The readout and keys of a wall-hung voltage stabilizer sit in a recess, so that nothing stands out from the front. This part forms the recess and carries the display board. It is fixed for good behind the cover, which is of painted DC01 steel.

Depths count from the cover's front, heights from the recess's middle. The cover is 1 mm thick. Its front is flat for 100 mm and recedes at 15° on both sides, and the opening is 206 × 105 mm.

The board's face lies 33 mm deep, with M3 fixings at 62 × 46 mm, centred 1 mm below the middle. The readout, 41 × 16.5 mm, is centred 13.5 mm up and ends 23.5 mm deep. Four 7.5 mm square keys stand at a pitch of 16.5 mm, 12.5 mm down, and end 20.5 mm deep; a press takes 1.6 N. Live copper lies 29 mm deep. An insulating film will line the back, but the part itself must also stay 5 mm from the copper. Quantity: 1,200 a year.

Depth is the tight dimension. The floor's front face lies 23 mm deep and its back 24 mm, which leaves the 5 mm to the live copper. The readout then ends 0.5 mm behind the floor's face, and the keys stand 2.5 mm proud of it, easy to press yet well inside the cover's outline.

Four straight bends in 1 mm DC01 make the tray, so laser and brake are enough. It is the same steel as the cover, which suits welding and one coat of paint. The inside measures 206 × 105 mm, like the opening, so the wall edges butt against the cover's inner face. The long walls follow its facets. They rise 22 mm from the floor in the middle, while the short end walls rise only 7.5 mm.

The readout's opening has 0.5 mm of play all round, and the 8.3 mm key holes have 0.4 mm. Four 4.2 mm holes take pressed-in standoffs, 10 mm long, which set the board's depth.

The model, in CadQuery:

```python
"""Recess tray.

z = 0 is the floor's front face, 23 mm deep, and z runs toward the front. The constants count depths from the back of the case and heights from its underside."""

import math
import cadquery as cq

DEPTH = 205
COVER_T = 1
FRONT_FLAT, FACET = 100, 15  # width of the middle face, and the angle of the two beside it
RECESS_W, RECESS_H, RECESS_Z, RECESS_Y = 206, 105, 449, 182
DIGITS_W = 41
DIGITS_H = 16.5
DIGITS_Z = 462.5
KEY_PITCH = 16.5
KEY_Z = 436.5
KEY_SIDE = 7.5
KEY_HOLE = KEY_SIDE + 0.8
KEY_X = [(k - 1.5) * KEY_PITCH for k in range(4)]
DISPLAY_HOLES = (62, 46)
DISPLAY_BOARD_Z = 448
CLINCH = {3: (4.2, 6.3, 1.5), 4: (5.4, 7.9, 2), 6: (8.7, 11, 4)}  # shank, body, height


def tan(degrees):
    return math.tan(math.radians(degrees))


def front_y(x, inset=0):
    """Where the faceted front lies at x, on a face that is inset from the cover's outside."""
    return min(DEPTH - inset, DEPTH - inset / math.cos(math.radians(FACET)) - (abs(x) - FRONT_FLAT / 2) * tan(FACET))


def flange(length, flat, t):
    """A right-angle bend and the flat shape beyond it, whose base lies on its own y = 0.

    The parent's flat ends at the origin: x along the bend, y out over the edge, z the way it folds."""
    bend = cq.Workplane("XZ").moveTo(0, -t / 2).rect(length, t).revolve(90, (0, t), (1, t))
    wall = cq.Workplane("XZ", origin=(0, 2 * t, t)).polyline(flat).close().extrude(t)
    return bend.union(wall)


def recess_floor():
    """The floor of the recess about its middle, as seen from the front."""
    return (
        cq.Workplane("XY")
        .rect(RECESS_W - 2 * COVER_T, RECESS_H - 2 * COVER_T)
        .moveTo(0, DIGITS_Z - RECESS_Z)
        .rect(DIGITS_W + 1, DIGITS_H + 1)
        .pushPoints([(x, KEY_Z - RECESS_Z) for x in KEY_X])
        .rect(KEY_HOLE, KEY_HOLE)
        .center(0, DISPLAY_BOARD_Z - RECESS_Z)
        .rarray(*DISPLAY_HOLES, 2, 2)
        .circle(CLINCH[3][0] / 2)
        .extrude(-COVER_T)
    )


def recess_walls():
    """The long and the short walls, whose edges meet the inside of the cover."""
    t, x, knee = COVER_T, RECESS_W / 2 - COVER_T - 0.3, FRONT_FLAT / 2 - COVER_T * tan(FACET / 2)
    half = [(x, 0), (x, front_y(x, t) - RECESS_Y - t), (knee, DEPTH - RECESS_Y - 2 * t)]
    long = half + [(-x, y) for x, y in reversed(half)]
    length, height = RECESS_H - 2 * t - 0.6, front_y(RECESS_W / 2 + t, t) - RECESS_Y - t
    short = [(length / 2, 0), (length / 2, height), (-length / 2, height), (-length / 2, 0)]
    return flange(2 * x, long, t), flange(length, short, t)


t, (long, short) = COVER_T, recess_walls()
long = long.translate((0, RECESS_H / 2 - t, 0))
short = short.translate((0, RECESS_W / 2 - t, 0))

tray = recess_floor()
for angle in (0, 180):
    tray = tray.union(long.rotate((0, 0, 0), (0, 0, 1), angle))
    tray = tray.union(short.rotate((0, 0, 0), (0, 0, 1), angle + 90))

result = tray
```
